A hard black PC-ABS jaw, on which a phone leans in a folding clamp, needs a soft edge and a soft lining that don't scratch or slip. From the hinge line, the jaw's visible panel is 40.8 mm wide, 18.2 mm high and 7 mm out; round it a flange, sunk by 0.65 mm, reaches 24.3 mm to each side, and the jaw's inner face is 5.3 mm out. The phone, 7 to 9 mm thick, is pushed in from above, stands 5.6 mm above the hinge and is pressed on at 12.8 mm with up to 19 N; the clamp swings between cheeks 51 mm apart, where two ribs, 49.9 mm apart and low behind the hinge line, should rub its soft ends and keep it folded; once it is folded, they bear on the front jaw's ends. 30,000 are needed a year.

Rubber on both faces of a thin wall would be slow to glue, so I mould TPE of 60 Shore A straight over the jaw, where the melt bonds to PC-ABS.

Outside it makes a frame 4.8 mm wide at the sides and 2.4 mm over the top, level with the panel. A groove of 0.35 mm between them gives the mould a clean edge to shut on. At 50.4 mm overall, its ends clear the cheeks and are squeezed by 0.25 mm at each rib while the clamp stands and for about the first half of its fold. After that they have turned past the ribs, so the drag that keeps the clamp folded comes from the front jaw's soft ends, not from these.

Inside it goes on as a liner 0.7 mm thick. This stays flat up to 17.2 mm, so the phone's back has a long bearing above and below the point where it is pressed. From there the mouth opens at 26° to lead the phone in. Above 18.2 mm the lip is rubber alone, so a phone that is started askew meets something soft.

The model, in build123d:

```python
"""Rear rim."""

import functools
import math
from build123d import *

LEAN = 22  # degrees behind upright of the shut clamp's middle, in the first notch
TOE_IN = 3  # degrees that each shut jaw leans toward the other
ROOT_R = 7
JAW_HALF, JAW_TIP, JAW_CORNER_R = 25.2, 20.6, 3  # the rim's outline, from the hinge
ARCH_R = 36.5  # folded, the arch follows the wall
PANEL_HALF, PANEL_TIP, PANEL_CORNER_R = 20.4, 18.2, 4
BEVEL_W, BEVEL_DEEP = 1, 0.4  # along the panel's arch
SEAM_W, SEAM_DEEP = 0.35, 0.35  # shut-off groove between panel and rim
RIM_EDGE_R, MOUTH_BEVEL = 0.7, 0.9
HUB_FACE_R = 4  # at the skirt's end, the tooth's gusset rises to this far under the hinge line
JAW_WALL, LINER, RIM_COVER, RIM_EDGE = 1.7, 0.7, 0.65, 0.9  # hard wall; rubber inside it, over it and round it
FLARE_Z, FLARE_ANGLE, FLARE_SKIN = 17.2, 26, 0.55  # the mouth opens from here to 10.4 across
FLOOR_UNDER = 3.6
FLOOR_BACK = 3.9
SKIRT_END = 0.45  # the skirts end this short of the root's lowest line and meet at full opening
LUG_R, LUG_IN, LUG_OUT = 3.2, 18.9, 22.1  # the rear jaw's lugs
BORE_OFF = 0.08  # the bores lie this far toward each jaw's face, since the springs take up their play
CRADLE_T, CRADLE_PLAY = 1.2, 0.1  # ribs that hold the jaw springs' coils on the hinge line until the pin is in
FORK_W, FORK_GAP, FORK_MOUTH, FORK_TOP, FORK_DEEP = 3.3, 1.4, 2.2, -3, 1.2  # each leg of a jaw spring lies in a fork
STOP_HALF, STOP_UNDER, STOP_TOP = 21, 2.6, 4.3  # the floor's edge shuts on this strip of the rear jaw
JAW_PIN_D = 3
JAW_SPRING_WIRE, JAW_SPRING_R, JAW_SPRING_PITCH, JAW_SPRING_TURNS = 1.1, 2.3, 1.2, 6.5
JAW_SPRING_X = 12.6
TOOTH_HALF, TOOTH_R, TOOTH_NOSE_R, TOOTH_FLANK = 5.7, 8.02, 0.35, 35  # degrees from the tangent
NOTCH_FIRST = -7.5
DRAFT = 0.75  # degrees, on bosses and ribs
PLAY = 0.1  # a side, between mouldings
LEAD_IN = 0.3


def sin(degrees):
    return math.sin(math.radians(degrees))


def cos(degrees):
    return math.cos(math.radians(degrees))


def tan(degrees):
    return math.tan(math.radians(degrees))


UP, DOWN = (Align.CENTER, Align.CENTER, Align.MIN), (Align.CENTER, Align.CENTER, Align.MAX)
TOOTH_ANGLE = TOE_IN - LEAN - NOTCH_FIRST  # on the rear jaw
JAW_INSIDE = ROOT_R - JAW_WALL
JAW_SPRING_WRAP = 360 * JAW_SPRING_TURNS - 2 * TOE_IN
JAW_SPRING_L = JAW_SPRING_PITCH * JAW_SPRING_WRAP / 360


def below(radius, degrees):
    """A point of the side view, so many degrees from straight down toward the slot's side."""
    return radius * sin(degrees), -radius * cos(degrees)


def arch_prism(half, tip, corner, y, way):
    """A jaw's arched outline on the plane at y, drawn along way (+1 or -1) with draft."""
    with BuildPart() as prism:
        with BuildSketch(Plane.XZ.offset(-y)) as front:
            with Locations((0, JAW_TIP - ARCH_R)):
                Circle(ARCH_R - JAW_TIP + tip)
            with Locations((0, -ROOT_R - 1)):
                Rectangle(2 * half, 2 * JAW_TIP, align=(Align.CENTER, Align.MIN), mode=Mode.INTERSECT)
            fillet(front.vertices().group_by(Axis.Y)[-1], corner)
        extrude(amount=-way * 2 * ROOT_R, taper=DRAFT)
    return prism.part


def jay(radius, back=-SKIRT_END):
    """All that lies inside a flat face and the round root under it, as far as y = back."""
    with BuildPart() as body:
        with BuildSketch(Plane.YZ):
            Circle(radius)
            Rectangle(2 * radius, JAW_TIP + 2, align=(Align.CENTER, Align.MIN))
            with Locations((back, 0)):
                Rectangle(2 * ROOT_R, 4 * JAW_TIP, align=(Align.MIN, Align.CENTER), mode=Mode.SUBTRACT)
        extrude(amount=JAW_HALF + 1, both=True)
    return body.part


def arch_bevel(tip, y, wide, deep):
    """The ring that takes a bevel off an arch's edge on the face at y; deep runs along +y."""
    r = ARCH_R - JAW_TIP + tip
    with BuildPart() as ring:
        with BuildSketch(Plane.YZ):
            with Locations((y, JAW_TIP - ARCH_R)):
                Polygon((-deep / 2, r - 1.5 * wide), (1.5 * deep, r + wide / 2), (-deep / 2, r + wide / 2), align=None)
        revolve(axis=Axis((0, 0, JAW_TIP - ARCH_R), (0, 1, 0)), revolution_arc=55)
        mirror(about=Plane.YZ)
    return ring.part


def flare(sunk=0):
    """What the mouth's ramp takes off the inside of a jaw; sunk by the rubber's skin, what it takes off the hard wall."""
    y, run = LINER - JAW_INSIDE - sunk / cos(FLARE_ANGLE), JAW_TIP - FLARE_Z + 1
    with BuildPart() as wedge:
        with BuildSketch(Plane.YZ):
            with Locations((y, FLARE_Z)):
                Polygon((2 * tan(FLARE_ANGLE), -2), (2 * tan(FLARE_ANGLE), run), (-run * tan(FLARE_ANGLE), run), align=None)
        extrude(amount=JAW_HALF, both=True)
    return wedge.part


def web(side, x0, x1):
    """A wall across a jaw with that side view, from x0 to x1 on the hinge line; its flanks have draft."""
    reach = ROOT_R + 1
    lean = reach * tan(DRAFT)
    with BuildPart() as wall:
        extrude(side, amount=JAW_HALF + 2, both=True)
        with BuildSketch():
            Polygon((x0 - lean, -reach), (x1 + lean, -reach), (x1 - lean, reach), (x0 + lean, reach), align=None)
        extrude(amount=JAW_TIP, both=True, mode=Mode.INTERSECT)
    return wall.part


@functools.cache
def jaw_blade():
    """What both jaws share: the panel with its quarter of the root, and the flange that the rim covers."""
    with BuildPart() as flange:
        add(jay(ROOT_R - RIM_COVER))
        add(arch_prism(JAW_HALF - RIM_EDGE, JAW_TIP - RIM_EDGE, JAW_CORNER_R - RIM_EDGE, 0, -1), mode=Mode.INTERSECT)
        split(bisect_by=Plane.XY.offset(PANEL_TIP), keep=Keep.BOTTOM)  # the lip above is rubber alone
    with BuildPart() as blade:
        add(jay(ROOT_R))
        add(arch_prism(PANEL_HALF, PANEL_TIP, PANEL_CORNER_R, 0, -1), mode=Mode.INTERSECT)
        add(arch_bevel(PANEL_TIP, -ROOT_R, BEVEL_W, BEVEL_DEEP), mode=Mode.SUBTRACT)
        add(flange.part)
        add([jay(JAW_INSIDE, 1), flare(FLARE_SKIN)], mode=Mode.SUBTRACT)
    return blade.part


def root_rib(back, top, clear_r=0):
    """The side view of a rib that fills the root from the wall to y = back, up to that height, and keeps clear_r off the hinge line."""
    with BuildSketch(Plane.YZ) as side:
        Circle(JAW_INSIDE + 0.2)
        Rectangle(JAW_INSIDE + 0.2, ROOT_R, align=(Align.MAX, Align.MIN))
        Polygon((-ROOT_R, -ROOT_R), (back, -ROOT_R), (back, top), (-ROOT_R, top), align=None, mode=Mode.INTERSECT)
        if clear_r:
            Circle(clear_r, mode=Mode.SUBTRACT)
    return side.sketch


def spring_seats(top):
    """For each jaw spring: a bed with a fork for this jaw's leg, and a cradle at the coil's other end, which the other leg drives this way."""
    coil_r = JAW_SPRING_R + JAW_SPRING_WIRE / 2
    with BuildPart() as seats:
        for x in (-JAW_SPRING_X, JAW_SPRING_X):
            leg, turn = x + JAW_SPRING_L / 2, x - JAW_SPRING_L / 2 + JAW_SPRING_PITCH / 2
            add(web(root_rib(FORK_DEEP - coil_r, FORK_TOP), leg - FORK_W / 2, leg + FORK_W / 2))
            with BuildSketch(Plane.XZ.offset(coil_r)):
                with Locations((leg, FORK_TOP)):
                    Polygon((0, 0), (0, -JAW_INSIDE), (FORK_GAP / 2, -JAW_INSIDE), (FORK_GAP / 2, -0.6), (FORK_MOUTH / 2, 0), align=None)
                    Polygon((0, 0), (-FORK_MOUTH / 2, 0), (-FORK_GAP / 2, -0.6), (-FORK_GAP / 2, -JAW_INSIDE), (0, -JAW_INSIDE), align=None)
            extrude(amount=-2 * FORK_DEEP, mode=Mode.SUBTRACT)
            add(web(root_rib(-coil_r, top), leg - FORK_GAP / 2, leg + FORK_GAP / 2))
            add(web(root_rib(-SKIRT_END, top, coil_r + CRADLE_PLAY), turn - CRADLE_T / 2, turn + CRADLE_T / 2))
    return seats.part


def pin_bores(d, x0, x1):
    """The jaw pin's bore through the knuckle at each end, with a lead-in outside."""
    with Locations(Location((0, -BORE_OFF, 0), (0, 90, 0)), Location((0, -BORE_OFF, 0), (0, -90, 0))):
        with Locations((0, 0, x0 - 0.2)):
            Cylinder(d / 2, x1 - x0 + 0.4, align=UP, mode=Mode.SUBTRACT)
        with Locations((0, 0, x1 - LEAD_IN)):
            Cone(d / 2, d / 2 + 2 * LEAD_IN, 2 * LEAD_IN, align=UP, mode=Mode.SUBTRACT)


def tooth():
    """The detent's tooth at the end of the rear jaw's skirt, with a gusset behind it."""
    point, rise = TOOTH_R + TOOTH_NOSE_R * (1 / cos(TOOTH_FLANK) - 1), 1.6
    with BuildSketch(Plane.YZ) as side:
        with Locations(Location(below(point, TOOTH_ANGLE), TOOTH_ANGLE)):
            Polygon((0, 0), (rise / tan(TOOTH_FLANK), rise), (-rise / tan(TOOTH_FLANK), rise), align=None)
        fillet(side.vertices().sort_by(Axis.Y)[0], TOOTH_NOSE_R)
        with Locations((-SKIRT_END, 0)):
            Rectangle(ROOT_R, 3 * ROOT_R, align=(Align.MIN, Align.CENTER), mode=Mode.SUBTRACT)
    with BuildPart() as block:
        extrude(side.sketch, amount=TOOTH_HALF, both=True)
        with BuildSketch(Plane.YZ) as gusset:
            Circle(JAW_INSIDE + 0.5)
            Polygon((-ROOT_R, 2), (-ROOT_R, -ROOT_R), (-SKIRT_END, -ROOT_R), (-SKIRT_END, -HUB_FACE_R), align=None, mode=Mode.INTERSECT)
        add(web(gusset.sketch, -CRADLE_T / 2, CRADLE_T / 2))
    return block.part


@functools.cache
def make_rear_jaw():
    with BuildSketch(Plane.YZ) as lug:
        Circle(LUG_R)
        wide = LUG_R + JAW_INSIDE * tan(2 * DRAFT)
        Polygon((-JAW_INSIDE - 0.2, -wide), (0, -LUG_R), (0, LUG_R), (-JAW_INSIDE - 0.2, wide), align=None)
    face = lambda z: -(FLOOR_BACK + z * sin(2 * TOE_IN)) / cos(2 * TOE_IN)
    with BuildSketch(Plane.YZ) as stop:
        Polygon((-JAW_INSIDE, STOP_UNDER), (face(STOP_UNDER), STOP_UNDER), (face(STOP_TOP), STOP_TOP), (-JAW_INSIDE, STOP_TOP), align=None)
    with BuildPart() as lugs:
        add(web(lug.sketch, LUG_IN, LUG_OUT))
        add(jay(JAW_INSIDE + 0.3, ROOT_R), mode=Mode.INTERSECT)
        mirror(about=Plane.YZ)
    with BuildPart() as jaw:
        add(jaw_blade())
        add([lugs.part, tooth(), spring_seats(STOP_UNDER + 0.1)])
        extrude(stop.sketch, amount=STOP_HALF, both=True)
        pin_bores(JAW_PIN_D + 2 * PLAY, LUG_IN, LUG_OUT)
    return jaw.part


@functools.cache
def rim_outline():
    return arch_prism(JAW_HALF, JAW_TIP, JAW_CORNER_R, -ROOT_R - 0.1, 1)


def rubber_over(jaw, room, more=()):
    """The rim round a jaw's panel, which runs on as the liner of the slot; room is what it leaves free inside the root."""
    with BuildPart() as seam:
        add(arch_prism(PANEL_HALF + SEAM_W, PANEL_TIP + SEAM_W, PANEL_CORNER_R + SEAM_W, 0, -1))
        add(jay(ROOT_R - SEAM_DEEP, 1), mode=Mode.SUBTRACT)
        with Locations((0, 0, -1)):
            Box(2 * PANEL_HALF - 1, 3 * ROOT_R, ROOT_R, align=DOWN)  # no rubber under the middle of the root
        Cylinder(JAW_PIN_D / 2 + 1, 3 * JAW_HALF, rotation=(0, 90, 0))  # nor in the pin's way
    with BuildPart() as rim:
        add(jay(ROOT_R))
        add(rim_outline(), mode=Mode.INTERSECT)
        outside = [e for f in rim.faces() if f.normal_at().Y < -0.5 for e in f.edges()]
        fillet([e for e in outside if abs(e.center().X) > 1 or e.center().Z > 1], RIM_EDGE_R)
        with Locations((0, LINER - JAW_INSIDE, FLOOR_UNDER)):
            Box(3 * JAW_HALF, ROOT_R, JAW_TIP, align=(Align.CENTER, Align.MIN, Align.MIN), mode=Mode.SUBTRACT)
        add([arch_bevel(JAW_TIP, LINER - JAW_INSIDE, 1.5 * MOUTH_BEVEL, -MOUTH_BEVEL), flare(), room], mode=Mode.SUBTRACT)
        for part in more:
            add(part)
        add([seam.part, jaw], mode=Mode.SUBTRACT)
    return rim.part


def root_room(half):
    with BuildPart() as room:
        add(jay(JAW_INSIDE, 1))
        with Locations((0, 0, FLOOR_UNDER)):
            Box(2 * half, 3 * ROOT_R, 2 * ROOT_R, align=DOWN, mode=Mode.INTERSECT)
    return room.part


@functools.cache
def make_rear_rim():
    return rubber_over(make_rear_jaw(), root_room(JAW_HALF + 1))


result = make_rear_rim()
```
